Two live brass brush holders have to be carried inside an earthed aluminium motor end, at up to 90 V DC. This plate carries them and keeps them apart. Positions are from the commutator's axis, x towards the terminal box.

It rests on two posts with M4 threads at x = ±36, y = 0. The holders lie flat on its other side, each fixed by two M3 screws through the plate, at (±7, 32.2) and (±7, -32.2). The supply leads, 3.1 mm thick, must be tied down at (32.4, ±14.4), so that a pull never reaches their terminals.

Through the middle pass the 38 mm commutator and, during assembly, the 40 mm rear bearing. Two 6 mm tie rods run past at 47 mm radius.

Brush springs push with 0.1 N/mm x 27 mm = 2.7 N. The winding close by may reach an estimated 130 °C, and carbon dust settles here. Output is 3,000 motors a year.

The plate must insulate, stay flat under screws and bear the heat of the winding. Glass-epoxy laminate G10 does all three; a common thermoplastic would creep under the screw heads at that heat. The brush forces are only a few newtons, so 3 mm is stiff enough.

The shape is a flat ring, drilled and routed from sheet, which needs no mould. Its outside is 85 mm, which clears the tie rods by 1.5 mm. The 52 mm hole lets the 40 mm bearing through with 6 mm to spare all round and keeps the plate 7 mm from the commutator.

Two 4.5 mm holes fit the posts and four of 3.4 mm the holder screws. Four more 3.4 mm holes, in pairs 7 mm apart, take a cable tie over each lead. The tie passes through the plate itself, so no clamp is needed, and all eight 3.4 mm holes share one drill.

The part in CadQuery (millimetres):

```python
"""Brush plate."""

import math
import cadquery as cq

CLEAR = {3: 3.4, 4: 4.5}
COMM_D = 38
BRUSH = (7, 11, 17)
BRUSH_L = 27.6
NIP = 0.1
BRUSH_R = math.sqrt(COMM_D**2 - BRUSH[0] ** 2) / 2 + BRUSH_L
HOLDER_PITCH = 14
HOLDER_SCREW_AT = 14
TAG_ANGLE = 35
PLATE_D = 85
PLATE_HOLE = 52
PLATE_T = 3
POST_PITCH = 72
STRAP_AT, STRAP_PITCH = 31, 7  # a cable tie through two holes of the brush plate, from the holder screw at x = 7 along the lead


def polar(r, angle):
    return r * math.cos(math.radians(angle)), r * math.sin(math.radians(angle))


def bolt_circle(d, count=4, start=45):
    return [polar(d / 2, start + 360 * k / count) for k in range(count)]


def strap_holes(x, y):
    lead = -math.copysign(TAG_ANGLE, y)
    dx, dy = polar(STRAP_AT, lead)
    sx, sy = polar(STRAP_PITCH / 2, lead + 90)
    return [(x + dx + s * sx, y + dy + s * sy) for s in (-1, 1)]


POSTS = bolt_circle(POST_PITCH, 2, 0)
KEEPER_SCREWS = bolt_circle(HOLDER_PITCH, 2, 0)
HOLDER_SCREWS = [(x, s * (BRUSH_R - NIP - HOLDER_SCREW_AT)) for s in (1, -1) for x, _ in KEEPER_SCREWS]
STRAP_HOLES = [hole for x, y in HOLDER_SCREWS if x > 0 for hole in strap_holes(x, y)]

result = (
    cq.Workplane("XY")
    .circle(PLATE_D / 2)
    .circle(PLATE_HOLE / 2)
    .extrude(PLATE_T)
    .faces(">Z")
    .workplane(origin=(0, 0, PLATE_T))
    .pushPoints(POSTS)
    .hole(CLEAR[4])
    .pushPoints(HOLDER_SCREWS + STRAP_HOLES)
    .hole(CLEAR[3])
)
```
